This case is the swinging arm of a floor robot's right drive wheel and holds its motor and gears; 100,000 are needed a year. From the wheel axis (forward, up) and a plane 11.6 mm outboard of the wheel's middle, the arm swings 24° on a 3 mm pin at (60.8, −11.5) between lugs at −14.2 and 10.5 mm, a spring hook pulls rearward with 11 N at (56.5, 33.5), 7 mm out, and a bush 6 × 9 × 10 mm carries the output shaft. Gear pins, 2 × 12 mm, with a knurl 2.15 mm over its teeth along the 2.5 mm at their seated ends, stand at (16.04, 3.41), (30.32, 10.07) and (43.04, 18.01); the motor, with a 6.4 mm nose and two M2.5 holes 17 mm apart, has its axis at (48.79, 8.06) and its face at −1.8 mm. Gears fill 0.3 to 11.7 mm under a lid, which four 2.2 × 6.5 mm thread-forming screws hold, the wheel's rim ends at −2.6 mm, and the wheel brings 15 N, 0.45 N·m, dust and hair.

All five gear axes must keep their distances under load, so one moulding holds them, in nylon with 30% glass. The floor is 1.8 mm thick, which puts the motor's face where its shaft needs it and leaves 0.8 mm to the wheel's rim. A wall, 1.9 mm thick at its foot, runs round the train like a belt and keeps the grease in.

The bush sits in a 13 mm hub that reaches into the hollow wheel, close to the wheel's load, and stops on a shoulder. The pins are pressed into seats about 3 mm deep.

The pivot sleeve is 24.5 mm long and nearly fills the space between the lugs, which steadies the arm against tilting. Its bore keeps 3.15 mm over the middle 5.6 mm and opens with draft to both ends. The spring hooks round a 4.6 mm post: 11 N × 7 mm / 9.4 mm³ gives 8 MPa at its foot, even without help from the lid.

CAD program (CadQuery, mm):

```python
"""Right arm case. x points forward, y up and z outboard; the wheel's axis is at (-4.5, 35), and z = 0 is the brief's plane."""

import math
import cadquery as cq


def polar(r, angle, about=(0, 0)):
    return (about[0] + r * math.cos(math.radians(angle)), about[1] + r * math.sin(math.radians(angle)))


WALL = 2
RIB = 1.6
DRAFT = 0.6
PILOT = 1.7
BOSS = 4.6
LAND, LEAD_IN = 2.8, 0.4  # the part of a seat or journal that has no draft; the chamfer at its mouth
SHIFT = 0.3
PINION_TEETH = 12
STAGES = [(0.5, 34), (0.6, 38), (0.7, 33), (0.8, 29)]  # module and teeth of each stage's wheel, 59.6 to 1 in all
CENTRES = [m * (PINION_TEETH + z) / 2 for m, z in STAGES]
LOW = (0.3, 3.5)
MID = (3.9, 7.3)
CASE_FLOOR = -1.8
CASE_RIM = 10.4
CASE_WALL = 1.9
GEAR_PIN = 2
PIN_GRIP = GEAR_PIN - 0.02
PIN_VENT = 1.2
LOW_PIN, HIGH_PIN = -1.4, 0.8  # where the pins begin; each lies between two shoulders
PIN_BOSS = 3.8
PIN_BOSS_TOP = 1.6
SHAFT_D = 6
BUSH_D = 9
BUSH_L = 10
HUB_END = -12
MOTOR_NOSE = 6.4
MOTOR_PITCH = 17
MOTOR_SCREW_ANGLE = 80


def train(start, angles, steps):
    """The centres of a gear train, from its output to its motor."""
    centres = [start]
    for angle, step in zip(angles, steps):
        centres.append(polar(step, angle, centres[-1]))
    return centres


WHEEL_D = 70
AXLE = (-4.5, WHEEL_D / 2)
PIVOT = (56.3, 23.5)
ARM_X = 118.1  # the inner face of the arm's floor (z = 0 here), counted like PIVOT_LUG_X from the robot's middle
ARM_ANGLES = (12, 25, 32, -60)
ARM_TRAIN = train(AXLE, ARM_ANGLES, CENTRES[::-1])
ARM_EARS = [(-20.4, 42), (8, 19.8), (-10, 51.6)]
HORN = (52, 68.5)
PIVOT_D = 3
PIVOT_BOSS = 6.8
PIVOT_LUG_X = 104


def belt(circles, grow=0):
    """The outline of a belt drawn tight round circles (x, y, r)."""
    circles = [(x, y, r + grow) for x, y, r in circles]

    def leaving(a, b):  # the outward normal of the tangent from a to b
        return math.degrees(math.atan2(b[1] - a[1], b[0] - a[0]) - math.acos((a[2] - b[2]) / math.dist(a[:2], b[:2])))

    here, normal, runs = min(circles, key=lambda c: c[1] - c[2]), -90.001, []
    while True:
        there = min((c for c in circles if math.dist(c[:2], here[:2]) > abs(c[2] - here[2])), key=lambda c: (leaving(here, c) - normal) % 360)
        if runs and (here, there) == runs[0][:2]:
            break
        normal = leaving(here, there)
        runs.append((here, there, normal))
        here = there
    first, _, n = runs[0]
    path = cq.Workplane("XY").moveTo(*polar(first[2], n, first))
    for (_, b, n), (_, _, m) in zip(runs, runs[1:] + runs[:1]):
        path = path.lineTo(*polar(b[2], n, b))
        path = path.threePointArc(polar(b[2], n + (m - n) % 360 / 2, b), polar(b[2], m, b))
    return path.close().val()


def link(a, b, width):
    return belt([(*a[:2], width / 2), (*b[:2], width / 2)])


def prism(plan, z0, z1, lean=DRAFT):
    """An outline extruded from z0 to z1, its sides drafted inward by lean."""
    return cq.Workplane(obj=plan.moved(cq.Location((0, 0, z0)))).toPending().extrude(z1 - z0, taper=lean)


def discs(d, places, z0, z1, lean=0):
    """Round bosses or holes, d wide at z0."""
    return cq.Workplane("XY", origin=(0, 0, z0)).pushPoints(places).circle(d / 2).extrude(z1 - z0, taper=lean)


def pilots(places, z0, z1):
    """Deep holes for thread-forming screws, which enter at z0."""
    return discs(PILOT + 0.05, places, z0, z1, DRAFT)


def seat(d, at, z0, z1):
    """A bore that keeps its size along a land at z0, and opens toward z1."""
    knee = z0 + math.copysign(LAND, z1 - z0)
    return discs(d, [at], z0, knee).union(discs(d, [at], knee, z1, -DRAFT))


def lead_in(d, places, z, way, size=LEAD_IN):
    """Chamfers the mouths of holes that run from z upward (way 1) or downward (-1)."""
    return discs(d + 2 * size, places, z, z + way * (size + 0.1), 45)


def tip_r(module, teeth, shift):
    return module * (teeth / 2 + 1 + shift)


def wheel_r(stage):
    return tip_r(*STAGES[stage], -SHIFT)


def train_circles(centres):
    """The room that the four-stage train needs; at the motor, that of its screws."""
    return [(*at, r) for at, r in zip(centres, (*[wheel_r(stage) + 0.75 for stage in (3, 2, 1, 0)], MOTOR_PITCH / 2 + 3))]


def motor_screws(at, pitch, angle=MOTOR_SCREW_ANGLE):
    return [polar(pitch / 2, angle + turn, at) for turn in (0, 180)]


def ear_plans(ears, circles, width):
    """Ears, each tied to the nearest wall."""
    roots = [min(circles, key=lambda c: math.dist(c[:2], ear) - c[2]) for ear in ears]
    return [link(ear, root, width) for ear, root in zip(ears, roots)]


def arm_room(grow):
    return belt(train_circles(ARM_TRAIN), grow)


circles = train_circles(ARM_TRAIN)
output, third, second, first, motor = ARM_TRAIN
lug_end = PIVOT_LUG_X - ARM_X

# Floor, wall and screw bosses of the gearbox
case = prism(arm_room(CASE_WALL), CASE_FLOOR, CASE_RIM, 1)
for ear in ear_plans(ARM_EARS, circles, BOSS + 0.4):
    case = case.union(prism(ear, CASE_FLOOR, CASE_RIM, 1))
for plan in (belt([(*HORN, 2.7), (*first, 8), (*motor, 9)]), belt([(*PIVOT, PIVOT_BOSS / 2), (*motor, 9)])):
    case = case.union(prism(plan, CASE_FLOOR, 0, 1))
case = (
    case.union(cq.Workplane("XY", origin=(HORN[0], HORN[1] + 1.4, CASE_FLOOR)).rect(4.4, 2.8).extrude(-CASE_FLOOR, taper=1))
    .cut(prism(arm_room(0), 0, CASE_RIM, -1))
    .cut(pilots(ARM_EARS, CASE_RIM, 0))
)

# Horn and pivot
case = (
    case.union(discs(BOSS, [HORN], 0, CASE_RIM, DRAFT))  # the spring's hook goes round this post
    .union(prism(link(HORN, polar(11.2, 50, first), RIB), 0, 3.5))
    .union(discs(PIVOT_BOSS, [PIVOT], 0, CASE_RIM, DRAFT))
    .union(prism(link(PIVOT, polar(13.2, -58, motor), WALL), 0, CASE_RIM))
    .union(discs(PIVOT_BOSS, [PIVOT], CASE_FLOOR, lug_end, DRAFT))
)
for end in (lug_end, CASE_RIM):
    case = case.cut(seat(PIVOT_D + 0.15, PIVOT, CASE_FLOOR, end))
case = case.cut(lead_in(PIVOT_D + 0.4, [PIVOT], lug_end, 1)).cut(pilots([HORN], CASE_RIM, 0))

# The bush's hub and the shoulders of the pins
case = (
    case.union(discs(BUSH_D + 4, [output], CASE_FLOOR, HUB_END, DRAFT))
    .union(discs(5.2, [third], 0, MID[0] - 0.2, DRAFT))
    .union(discs(5.2, [first, second], 0, LOW[0] - 0.15))
)

# The bush goes in from the gears' side and stops on a shoulder
case = (
    case.cut(seat(BUSH_D - 0.06, output, -BUSH_L, 0))
    .cut(discs(SHAFT_D + 0.8, [output], HUB_END, 0))
    .cut(lead_in(BUSH_D, [output], 0, -1))
)

# The seats of three pins
case = (
    case.union(discs(PIN_BOSS, [first, second], 0, PIN_BOSS_TOP))
    .cut(discs(PIN_GRIP, [first, second], LOW_PIN, PIN_BOSS_TOP))
    .cut(lead_in(PIN_GRIP, [first, second], PIN_BOSS_TOP, -1, 0.3))
    .cut(discs(PIN_VENT, [first, second], CASE_FLOOR, 0))
    .cut(discs(PIN_GRIP, [third], HIGH_PIN, MID[0] - 0.2))
    .cut(lead_in(PIN_GRIP, [third], MID[0] - 0.2, -1, 0.3))
)

# The motor's nose and screws
case = case.cut(discs(MOTOR_NOSE + 0.1, [motor], CASE_FLOOR, 0)).cut(discs(2.7, motor_screws(motor, MOTOR_PITCH), CASE_FLOOR, 0))

result = case
```
